An underwater glider's oil reservoir hangs inside the pressure hull on four lines of ties, parallel to the hull's axis and 84 mm from it. This part is the tie between a hull ring and the reservoir.

- Forward end: passes an 8.5 mm hole through the ring (10 mm thick) and a plate (7 mm), then joins an M8 socket 20 mm deep.
- Aft end: passes an 8.5 mm hole in a reservoir ear 8 mm thick, then joins another M8 socket 20 mm deep.
- From the ring's aft face to the ear's forward face: 245.5 mm.
- The ring must seat on the hull shell, not on this tie. At depth the shell shortens by about 0.25 mm.
- Pull: 500 N shared by four, when the vehicle hangs nose down.
- Room: between 76 and 95 mm from the hull's axis.
- It must be possible to hold it while its neighbours are tightened.
- Dry air; 160 a year.

The gap is 245.5 mm, but I make the body 243.5. The ring then stops on the shell 2 mm before it reaches the rod's shoulder, and the 0.25 mm of shortening at depth never loads the rod in compression.

The forward stud is 33 mm long: 2 for the gap, 17 for ring and plate, and 14 in the socket. The aft stud is 20 mm: 8 through the ear and 12 in the next rod. A neck of 6.4 mm at its root lets that shoulder pull flat on the ear. With 125 N per rod the neck bears only 4 MPa on top of what tightening puts in, so stiffness and sound threads decide the size.

I turn it from 11.1 mm bar in 7075, whose strength suits short aluminium threads, and anodise it. Two flats, 10 mm across and 12 long, take a spanner near the forward end. They serve while the aft joint is tightened. Once the shell and the ring are on, they are out of reach, and the aft joint alone holds the rod: tightening the forward socket turns the rod further into the aft one, but undoing it could loosen the aft joint instead. So the aft joint is made first, with thread locker, and tightened the harder of the two.

The model, in FreeCAD:

```python
"""Reservoir rod. Z runs aft along its axis from the forward shoulder, which lies 2 mm behind the ring's aft face."""

import FreeCAD as App
import Part
from FreeCAD import Vector


BUOYANCY_SEAM = 1090
WEB = 10
ROD_D = 11.112
RESERVOIR_STUDS = (20, 33)
FLATS_AT, FLATS_AF, FLATS_L = 38, 10, 12
RESERVOIR_X = 1340
DIAPHRAGM_T = 1
BOWL_X = RESERVOIR_X + DIAPHRAGM_T / 2
RESERVOIR_ROD_L = BOWL_X - BUOYANCY_SEAM - WEB / 2 - 2


def broken(outline):
    """An outline whose corners with a third number are chamfered by it."""
    points = []
    for before, corner, after in zip([outline[-1], *outline], outline, [*outline[1:], outline[0]]):
        here = Vector(*corner[:2])
        if len(corner) > 2:
            points += [here + (Vector(*p[:2]) - here).normalize() * corner[2] for p in (before, after)]
        else:
            points.append(here)
    return [(p.x, p.y) for p in points]


def turn(*outline):
    """Revolves corners (z, radius, chamfer) about Z."""
    points = [Vector(r, 0, z) for z, r in broken(outline)]
    half = Part.Face(Part.makePolygon(points + points[:1]))
    return half.revolve(Vector(0, 0, 0), Vector(0, 0, 1), 360)


def tie_rod(length, stud, other_stud):
    """A shouldered rod with spanner flats and an M8 stud at each end."""
    r = ROD_D / 2
    rod = turn(
        (-other_stud, 0), (-other_stud, 4, 0.8), (0, 4),
        (0, r, 0.3), (length, r, 0.3), (length, 3.2), (length + 2, 3.2),
        (length + 2, 4), (length + stud, 4, 0.8), (length + stud, 0),
    )
    flats = [
        Part.makeBox(4, 14, FLATS_L, Vector(x, -7, FLATS_AT - FLATS_L / 2))
        for x in (FLATS_AF / 2, -FLATS_AF / 2 - 4)
    ]
    return rod.cut(flats)


result = tie_rod(RESERVOIR_ROD_L, *RESERVOIR_STUDS)
Part.show(result)
```
